When a drone's spray boom is unfolded, something must hold each hinge between its tubes straight and let go at the lift of a finger. On one side of the hinge, with x along the boom from the joint and y across it, two 7 mm pegs stand at x = ±8, y = -4 mm, with tops that slope down toward the joint and rise at most 2.3 mm above an 8 mm screw boss at x = -25, y = 0, which takes a 2.9 mm screw. The hinge pin is at y = 11 mm, and foliage may push the boom's tip with 3 N, 0.59 m beyond the joint, in the opening direction; the surroundings are wet and corrosive, and 480 are needed a year.

The pegs move apart when the hinge opens, so one flat link round both of them locks it. If the link is also the spring, no other part is needed: a leaf of hard 301 strip, 0.6 mm thick, laser-cut and left flat.

One end lies under the boss screw through a 3.2 mm hole. A single slot, 7.3 mm wide, drops over both pegs with about 0.3 mm of slack lengthwise, so it falls in easily. As the boom comes straight, the sloping peg lifts the leaf by itself.

The push at the tip gives 3 x 0.59 = 1.8 N m. Over the 15 mm from pin to pegs that is 120 N, or 28 MPa in the two strips beside the slot.

Lifting governs instead. The leaf runs 17 mm past the joint as a finger tab. To clear the 2.3 mm peg the tab's end must rise 3 mm, which takes about 6 N there. The strips, 7.2 mm wide together, then see 6 x 25 / 0.43 = 350 MPa. Soft 301 yields at some 250 MPa and would stay bent; hard strip, at some 965 MPa, springs back.

CAD program (CadQuery, mm):

```python
"""Boom latch. Lies under a hinge screw and round both pegs."""

import cadquery as cq

LAP_SCREW = 25
LAP_PEG = (-8, -4)
LAP_PEG_D = 7
LATCH_T = 0.6
LATCH_END = 17
LATCH_Y = (-11, 3.5)

latch = (
    cq.Workplane("XY", origin=(-LAP_SCREW - 5, LATCH_Y[0], 0))
    .box(LAP_SCREW + 5 + LATCH_END, LATCH_Y[1] - LATCH_Y[0], LATCH_T, centered=False)
    .edges("|Z")
    .fillet(3)
    .faces(">Z")
    .workplane(origin=(0, 0, 0))
    .pushPoints([(0, LAP_PEG[1])])
    .slot2D(-2 * LAP_PEG[0] + LAP_PEG_D + 0.3, LAP_PEG_D + 0.3)
    .cutThruAll()
    .faces(">Z")
    .workplane(origin=(0, 0, 0))
    .pushPoints([(-LAP_SCREW, 0)])
    .hole(2 * 1.6)
)

result = latch
```
